Design a spacer that holds a microscope's illuminator 48 mm in front of the plate that moves it up and down. It rides on the focus axis, so spare weight counts.

Datum: the illuminator's back face, at the height of its light axis and in line with the objective; y back, z up.

- Illuminator: back face at y 0, from z -25 to 30. Two 5 mm dowels at x ±40, z 1.
- Moving plate: face at y 48, x ±50, lower edge at z -29. Two 5 mm dowels at x ±40, z -5.
- Four M6 screws run from the plate into the illuminator at x ±30, z -13 and 15.
- The viewing tube's base overhangs at z 30.

Take the full 15 kg of the head, acting 48 mm in front of the illuminator's back face. We make 12 machines a year.

The bracket bridges a fixed 48 mm and must not let the head tip. A solid block does that with the fewest joints, so it is milled from 6061-T6 and anodised.

It is 100 mm wide, like the plate behind it, and 53 mm high. That starts level with the illuminator's lower edge and leaves 2 mm under the viewing tube's base. At the plate the head's moment is 15 x 9.81 x 0.096 = 14 N m. The upper screws lie 40 mm above the lower edge and share 350 N.

The screws pass through 6.6 mm holes and clamp all three parts at once. Dowels do the locating: each end face has two 4.98 mm seats, 9 mm deep, in which the pins are pressed.

The middle carries little, so a window of 40 x 32 mm goes right through. It saves 0.16 kg and leaves 7.7 mm of metal beside each screw hole. Its corners have an 8 mm radius for the cutter.

CAD program (FreeCAD, mm):

```python
"""Head bracket. The brief's datum lies at x 0, y 53, z 997 here."""

import math
import FreeCAD as App
import Part
from FreeCAD import Vector

BACK = Vector(0, 1, 0)
FRONT = Vector(0, -1, 0)


def about(half, middle=0):
    return (middle - half, middle + half)


def grid(xs, ys, zs):
    """Every point with one of these x, y and z."""
    xs, ys, zs = (v if isinstance(v, tuple) else (v,) for v in (xs, ys, zs))
    return [Vector(x, y, z) for x in xs for y in ys for z in zs]


QUARTER = 6.35
CLEAR = {3: 3.4, 4: 4.5, 5: 5.5, 6: 6.6, QUARTER: 7, 8: 9}
POINT = math.tan(math.radians(31)) / 2
DOWEL_L = 16
DOWEL_TIGHT = 4.98
COLUMN_W = 100
HEAD_PLATE_FRONT = 101
HEAD_Y, LIGHT_Z = 5, 997
BODY_YS = (-52, 48)
BODY_LOW = 972
BODY_TOP = 1027
HEAD_SCREWS, HEAD_DOWELS, PLATE_DOWEL_Z = (about(30), (984, 1012)), (about(40), 998), 992


def block(xs, ys, zs):
    """A box between these limits."""
    size = [abs(b - a) for a, b in (xs, ys, zs)]
    return Part.makeBox(*size, Vector(min(xs), min(ys), min(zs)))


def holes(d, depth, places, way):
    return [Part.makeCylinder(d / 2, depth, p, way) for p in places]


def cones(mouth, tip, depth, places, way):
    return [Part.makeCone(mouth / 2, tip / 2, depth, p, way) for p in places]


def drillings(d, depth, places, way):
    """Blind holes that end in the drill's point."""
    return holes(d, depth, places, way) + cones(d, 0, POINT * d, [p + way * depth for p in places], way)


def dowel_holes(d, places, way, depth=DOWEL_L / 2 + 1):
    """Blind reamed holes."""
    return drillings(round(d - 0.2, 1), depth + 1, places, way) + holes(d, depth, places, way)


def pocket(xs, ys, zs, radius):
    """A rectangle with round corners, extruded along y."""
    body = block(xs, ys, zs)
    corners = [e for e in body.Edges if e.BoundBox.XLength < 0.01 and e.BoundBox.ZLength < 0.01]
    return body.makeFillet(radius, corners)


def make_head_bracket():
    front = HEAD_Y + BODY_YS[1]
    bracket = block(about(COLUMN_W / 2), (front, HEAD_PLATE_FRONT), (BODY_LOW, BODY_TOP - 2))
    bracket = bracket.cut(pocket(about(20), (front, HEAD_PLATE_FRONT), about(16, LIGHT_Z + 1), 8))
    cutters = holes(CLEAR[6], HEAD_PLATE_FRONT - front, grid(HEAD_SCREWS[0], front, HEAD_SCREWS[1]), BACK)
    for y, z, way in ((front, HEAD_DOWELS[1], BACK), (HEAD_PLATE_FRONT, PLATE_DOWEL_Z, FRONT)):
        cutters += dowel_holes(DOWEL_TIGHT, grid(HEAD_DOWELS[0], y, z), way)
    for cutter in cutters:
        bracket = bracket.cut(cutter)
    return bracket.removeSplitter()


result = make_head_bracket()
Part.show(result)
```
